- Fixed pivot at one side of a toy drone's hand-tilted camera. It should look like part of the silver housing.
- Origin: tilt axis at the outer face of the camera's side drum; z toward the camera, x rearward, y up; mm.
- Drum: 34 across, end wall 0.9 thick with a 5.2 hole. A straight window in it, 14.65 long, lies 5.8 to 10.9 above the axis when the camera is level.
- O-ring 5 x 1.5 goes between the parts and is squeezed to 1.2 for friction.
- Pivot screw: 2 x 5 with an 8 flange, driven from the camera's side.
- Support arm: 5.2 square, at x 25.5, ending at z -5.3, held by a 1.7 screw from outside.
- Tilt: stopped at 20 degrees up and 60 down.
- Load: 10 N push on the camera.
- 100,000 a year.

To pass for the housing, it is a shallow ABS cup, 32.5 mm across at the rim and about 6 mm deep, sprayed silver. The journal is masked, because paint would spoil the fit.

The 5 mm journal ends 0.05 mm beyond the drum's wall. The screw's flange therefore clamps on the journal and not on the drum, and the O-ring's squeeze alone sets the friction.

A 2.4 mm pin stands 9.5 mm from the axis, 20 degrees forward of straight up. The window's ends meet it at both limits of the tilt.

An arm 7.6 mm wide runs rearward and ends in a square socket, so the support can't turn. One-sided support makes the cup's floor the weak place. Two 1 mm ribs carry the arm's side walls on past the journal, with 0.3 mm radii at their feet. The 10 N push is still to be tested. Everything draws along the tilt axis, so the mould needs no slide.

The part in CadQuery (millimetres):

```python
"""Side barrel. The axes are the brief's, but z = 0 is at the camera's middle: the drum's outer face lies at z = -27.5."""

import math
import cadquery as cq

RIB = 1
CASE = 0.9
DRAFT = 0.6
CLEAR_D = 2
TILT_UP, TILT_DOWN = 20, 60
DRUM_X = -27.5
BARREL_D, BARREL_RIM_X, BARREL_END_X = 32.5, -27.9, -34
JOURNAL_D, FRICTION_CORD, FRICTION_FITTED = 5, 1.5, 1.2
ROOT_R = 0.3  # at the feet of the two long ribs
STOP_R, STOP_D = 9.5, 2.4
ARM_REACH, ARM_W, CROSS_ARM = 25.5, 7.6, 5.2  # the mount behind the camera


def slope(angle):
    return math.tan(math.radians(angle))


def turned(*points):
    """A round body about z from its (radius, z) profile."""
    return cq.Workplane("XZ").polyline(points).close().revolve(360, (0, 0, 0), (0, 1, 0))


def peg(d, root, tip, taper=DRAFT):
    """A round boss or core pin along z: d across at its tip, wider by the draft toward its root."""
    root_r = d / 2 + abs(tip - root) * slope(taper)
    return turned((0, root), (root_r, root), (d / 2, tip), (0, tip))


def rib(length, width, root, tip, corner=0.0, taper=DRAFT):
    """A rib, pad or pocket along z: length by width at its tip, wider by the draft toward its root."""
    height = abs(tip - root)
    grow = height * slope(taper)
    profile = cq.Sketch().rect(length + 2 * grow, width + 2 * grow)
    if corner:
        profile = profile.vertices().fillet(corner + grow)
    plane = cq.Plane((0, 0, root), (1, 0, 0), (0, 0, tip - root))
    return cq.Workplane(plane).placeSketch(profile).extrude(height, taper=taper)


JOURNAL_END = DRUM_X + CASE
FRICTION_SEAT = DRUM_X - FRICTION_FITTED
BARREL_FLOOR = BARREL_END_X + 1.2
PIVOT_SCREW_D = 2

floor, mid_tilt = BARREL_FLOOR, math.radians((TILT_DOWN - TILT_UP) / 2)
arm, hub = ARM_REACH + ARM_W / 2, JOURNAL_D + 2 * FRICTION_CORD + 0.9

barrel = peg(BARREL_D - 0.3, BARREL_RIM_X, BARREL_END_X, 1.3).faces("<Z").edges().fillet(0.8)
barrel = (
    barrel.union(rib(arm, ARM_W, BARREL_RIM_X, BARREL_END_X, 1).translate((arm / 2, 0, 0)))
    .cut(peg(BARREL_D - 0.3 - 2 * CASE, BARREL_RIM_X, floor, 1.3))
    # square socket for the bracket
    .cut(rib(CROSS_ARM + 0.1, CROSS_ARM + 0.1, BARREL_RIM_X, floor).translate((ARM_REACH, 0, 0)))
    .cut(peg(CLEAR_D, floor, BARREL_END_X, 0).translate((ARM_REACH, 0, 0)))
    .cut(
        rib(ARM_REACH - ARM_W / 2 - BARREL_D / 2, CROSS_ARM, BARREL_RIM_X, floor).translate(
            ((BARREL_D / 2 + ARM_REACH - ARM_W / 2) / 2, 0, 0)
        )
    )
)

long_rib = rib(BARREL_D - 2 * CASE, RIB, floor, BARREL_RIM_X)  # carry the arm's walls on past the hub
rib_y = (ARM_W + CROSS_ARM) / 4
barrel = (
    barrel.union(long_rib.translate((0, -rib_y, 0)))
    .union(long_rib.translate((0, rib_y, 0)))
    .edges("|X")
    .edges(cq.selectors.BoxSelector((-1, -ARM_W, floor - 0.1), (1, ARM_W, floor + 0.1)))
    .fillet(ROOT_R)
)

barrel = (
    barrel.cut(peg(hub, BARREL_RIM_X, FRICTION_SEAT))  # room for the O-ring
    .union(peg(hub, floor, FRICTION_SEAT))
    .union(peg(JOURNAL_D, FRICTION_SEAT, JOURNAL_END + 0.05, 0))
    .faces(">Z")
    .edges()
    .chamfer(0.3)
)

core_top = FRICTION_SEAT - CASE
core_draft = (core_top - BARREL_END_X) * slope(1)
core = turned(
    (1.9, BARREL_END_X),
    (3.35, BARREL_END_X),
    (3.35 - core_draft, core_top),
    (1.9 + core_draft, core_top),
)
barrel = (
    barrel.cut(core)  # cores out the O-ring's seat
    .cut(peg(0.8 * PIVOT_SCREW_D, JOURNAL_END + 0.05, floor, 0))
    .union(
        peg(STOP_D - 0.02, floor, JOURNAL_END + 0.3).translate(
            (-STOP_R * math.sin(mid_tilt), STOP_R * math.cos(mid_tilt), 0)
        )
    )
    # braces the stop pin
    .union(
        rib(RIB, 3 * STOP_D, floor, BARREL_RIM_X)
        .translate((STOP_R, 0, 0))
        .rotate((0, 0, 0), (0, 0, 1), 90 + math.degrees(mid_tilt))
    )
)

result = barrel
```
